Design the lower half of an exoskeleton's left thigh, which telescopes on the upper link and carries the knee. Distances run down from the hip axis at the shortest setting.
- The upper link lies 1 mm outside it, with a rib 23.9 mm wide and 4 high, and draws out 120 mm.
- Length lock at 118: a nut with a 24 × 21 × 3.5 flange and a 12 × 8.8 boss, which drops 3 mm to open; its four 3 mm pegs, at ±5 along and ±7.5 across, pass through into the link.
- Guide screw, M6, at 97.
- Knee output at 330: 24 mm pilot, six M6 and a 5 mm dowel on a 54 circle. The lower link also lies 1 mm outside; its lug, 4 high on radius 57, 8.6 wide and 14° long between the centres of its round ends, must stop at −3° and 113°.
- Leg cuffs on the inner side: M4 at 128 and 222, ±17 across.
- An open-backed cover, held by four M3 screws, needs closing.
- Loads: 160 Nm sideways, 110 Nm at the knee.
- 30 a year.

Sideways bending decides the section. A bar 48 wide and 14 thick is weakest beside the upper cuff screws, where the lock's recess also cuts in. It keeps about 640 mm³ there, so 160 Nm gives some 250 MPa at full draw. 6061 yields at about 275, which is too little margin; 7075 yields near 480.

It is milled from plate in two set-ups. The outer face gets a 24 mm groove for the rib. The inner face gets a recess 7 deep, so that the nut's flange can drop its 3 mm and still lie below the surface.

At the knee the bar widens to a round head of 65 radius and thins to 10 mm. The stop is a blind arc slot, 3.5 deep, on the side that faces the link, where fingers cannot reach. A pocket lightens the head's idle half. Wings 2 mm thick spread from the bar to close the cover, with countersunk holes for its screws.

The part in CadQuery (millimetres):

```python
"""Left thigh slider."""

import math
import cadquery as cq

THIGH = 330
KNEE_RANGE = (-2, 112)
STOP_MARGIN = 1  # the hard stops of hip and knee lie so far beyond the controller's range
KNEE_STOPS = (KNEE_RANGE[0] - STOP_MARGIN, KNEE_RANGE[1] + STOP_MARGIN)
CLEAR = {3: 3.4, 4: 4.5, 5: 5.5, 6: 6.6, 8: 9.0}
CAP_HEAD = {3: 5.5, 4: 7.0, 5: 8.5, 6: 10.0, 8: 13.0}
SINK = 2.24  # ISO 10642 head, in diameters
LEAD_IN, PLAY = 0.5, 0.1
PLATE, WING = 10, 2
HEAD_R = 65
RAMP_FOOT, RAMP_BLEND = 15, 20  # an inner plate thickens from so near its joint's axis toward its neck
HEAD_POCKET_R, HEAD_POCKET_W, HEAD_POCKET_SWEEP, HEAD_WEB = 48, 24, 85, 5  # in the idle half of its round head
BAR_W = 48
BAR_T = 14
BAR_START = 67
RIB_W = 24
RIB_DEPTH = 3
THIGH_TAIL = 249
THIGH_LEVER = 118
THIGH_GUIDE = 97
GUIDE_SEAT = -7.5
NUT_BOSS = (12, 8.8)
NUT_FLANGE = (24, 21)
NUT_SHOULDER = -7
PEG_HOLE = 3.1
PEG_ROW = 7.5
STOP_R, STOP_W, STOP_SWEEP, STOP_SLOT, STOP_DEPTH = 57, 8.6, 14, 9.6, 3.5  # a lug on each link; its sweep is in degrees
TICK_STEP = 5
HUB_PILOT = 24
OUTPUT_CIRCLE = 54
DOWEL_D = 5
DRUM_R = 80
NECK_END = 146
THIGH_SHELL = [(NECK_END + 2, -30, 12), (254, -61, 14), (294, -27), (294, 44), (257, 78, 14), (NECK_END + 2, 56, 18)]
THIGH_SCREWS = [(186, -34), (242, -50), (186, 56), (218, 62)]
CUFF_SCREW = 17
THIGH_CUFFS = (128, 222)
OUTPUT_SEAT = -PLATE + 6.2
FIT = 0.02


def polar(r, angle, centre=(0, 0)):
    return centre[0] + r * math.cos(math.radians(angle)), centre[1] + r * math.sin(math.radians(angle))


def oblong(x0, x1, width, z0, z1, r):
    """A block along x with rounded upright edges."""
    block = cq.Workplane("XY").box(x1 - x0, width, z1 - z0, centered=(False, True, False))
    return block.translate((x0, 0, z0)).edges("|Z").fillet(r)


def rounded_in(body, spots, r):
    """The body with the upright edges nearest to those spots rounded."""
    for x, y in spots:
        z = body.val().Center().z
        body = body.edges("|Z").edges(cq.selectors.NearestToPointSelector((x, y, z))).fillet(r)
    return body


def bar(z0, z1):
    """The bar with its round head."""
    head = cq.Workplane("XY", origin=(THIGH, 0, z0)).circle(HEAD_R).extrude(z1 - z0)
    return head.union(oblong(BAR_START, THIGH, BAR_W, z0, z1, 5))


def stop_track(r, pin, width, swing, z0, z1, middle=0):
    """An arc slot about the angle middle; its round ends stop a pin that runs on r, swing degrees either way."""
    sweep = swing - math.degrees((width - pin) / 2 / r)
    start, end = middle - sweep, middle + sweep
    inner, outer = r - width / 2, r + width / 2
    return (
        cq.Workplane("XY", origin=(THIGH, 0, z0))
        .moveTo(*polar(outer, start))
        .threePointArc(polar(outer, middle), polar(outer, end))
        .threePointArc(polar(width / 2, end + 90, polar(r, end)), polar(inner, end))
        .threePointArc(polar(inner, middle), polar(inner, start))
        .threePointArc(polar(width / 2, start - 90, polar(r, start)), polar(outer, start))
        .close()
        .extrude(z1 - z0)
    )


def underside(x, z):
    """A workplane that looks down; its y runs against the part's."""
    return cq.Workplane(cq.Plane(origin=(x, 0, z), xDir=(1, 0, 0), normal=(0, 0, -1)))


def make_left_thigh_slider():
    """From the thigh's clamp to the knee drive's output; its wings close the thigh shell."""
    # the bar, which thins down a ramp to its round head
    foot = (THIGH - RAMP_FOOT, -PLATE)
    slope = math.degrees(math.atan2(BAR_T - PLATE, HEAD_R - RAMP_FOOT))
    blend = RAMP_BLEND * math.tan(math.radians(slope / 2))
    side_view = (
        cq.Workplane("XZ")
        .moveTo(0, 0)
        .lineTo(0, -BAR_T)
        .lineTo(THIGH - HEAD_R, -BAR_T)
        .lineTo(*polar(blend, slope + 180, foot))
        .tangentArcPoint((foot[0] + blend, foot[1]), relative=False)
        .lineTo(THIGH + DRUM_R, -PLATE)
        .lineTo(THIGH + DRUM_R, 0)
        .close()
        .extrude(DRUM_R, both=True)
    )
    slider = rounded_in(bar(-BAR_T, -WING), [(THIGH - HEAD_R, k * BAR_W / 2) for k in (1, -1)], 12)
    slider = slider.intersect(side_view)

    # the wings
    wings = (
        cq.Workplane("XY", origin=(0, 0, -WING))
        .polyline([corner[:2] for corner in THIGH_SHELL])
        .close()
        .offset2D(-0.5)
        .extrude(WING)
    )
    for corner in THIGH_SHELL:
        if len(corner) > 2:
            wings = rounded_in(wings, [corner[:2]], corner[2] - 0.5)
    wings = wings.union(bar(-WING, 0))
    wings = rounded_in(wings, [(NECK_END + 2, k * BAR_W / 2) for k in (1, -1)], 3.5)
    wings = rounded_in(wings, [polar(HEAD_R, angle, (THIGH, 0)) for angle in (130, -142)], 3.5)
    slider = slider.union(wings)

    # the rib's groove, and the lock's slot
    slider = slider.cut(oblong(0, THIGH_TAIL + 1, RIB_W, -RIB_DEPTH, 0, 6.5))
    slider = slider.cut(
        cq.Workplane("XY", origin=(THIGH_LEVER, 0, -BAR_T))
        .slot2D(NUT_BOSS[0] + 2 * PLAY, NUT_BOSS[1] + 2 * PLAY)
        .extrude(BAR_T)
    )
    # for the nut's flange; it is deep enough for the nut to drop out of its holes
    reach = NUT_FLANGE[0] / 2 + 0.5
    slider = slider.cut(oblong(THIGH_LEVER - reach, THIGH_LEVER + reach, NUT_FLANGE[1] + 1, -BAR_T, NUT_SHOULDER, 6.5))

    # The stop's slot is blind and lies under the link, out of a finger's reach.
    swing = (KNEE_STOPS[1] - KNEE_STOPS[0] + STOP_SWEEP) / 2
    slider = slider.cut(stop_track(STOP_R, STOP_W, STOP_SLOT, swing, -STOP_DEPTH, 0, sum(KNEE_STOPS) / 2))
    slider = slider.cut(stop_track(HEAD_POCKET_R, HEAD_POCKET_W, HEAD_POCKET_W, HEAD_POCKET_SWEEP, -PLATE, -HEAD_WEB))

    # holes from the outer face: pegs, cuff screws, hub and dowel
    slider = (
        slider.copyWorkplane(cq.Workplane("XY"))
        .pushPoints([(THIGH_LEVER + i * TICK_STEP, k * PEG_ROW) for i in (-1, 1) for k in (1, -1)])
        .hole(PEG_HOLE)
        .pushPoints([(x, k * CUFF_SCREW) for x in THIGH_CUFFS for k in (1, -1)])
        .hole(4)
        .pushPoints([(THIGH, 0)])
        .cskHole(HUB_PILOT, HUB_PILOT + 2 * LEAD_IN, 90)
        .pushPoints([(THIGH + OUTPUT_CIRCLE / 2, 0)])
        .cskHole(DOWEL_D + FIT, DOWEL_D + FIT + 2 * LEAD_IN, 90)
    )

    # holes from the inner face: guide, output screws and the thigh shell's countersunk screws
    slider = (
        slider.copyWorkplane(underside(THIGH_GUIDE, -BAR_T))
        .pushPoints([(0, 0)])
        .cboreHole(CLEAR[6], CAP_HEAD[6] + 1, GUIDE_SEAT + BAR_T)
    )
    slider = (
        slider.copyWorkplane(underside(THIGH, -BAR_T))
        .polarArray(OUTPUT_CIRCLE / 2, 30, 360, 6)
        .cboreHole(CLEAR[6], CAP_HEAD[6] + 1, OUTPUT_SEAT + BAR_T)
    )
    slider = (
        slider.copyWorkplane(underside(0, -WING))
        .pushPoints([(x, -y) for x, y in THIGH_SCREWS])
        .cskHole(CLEAR[3], SINK * 3, 90)
    )
    return slider


result = make_left_thigh_slider()
```
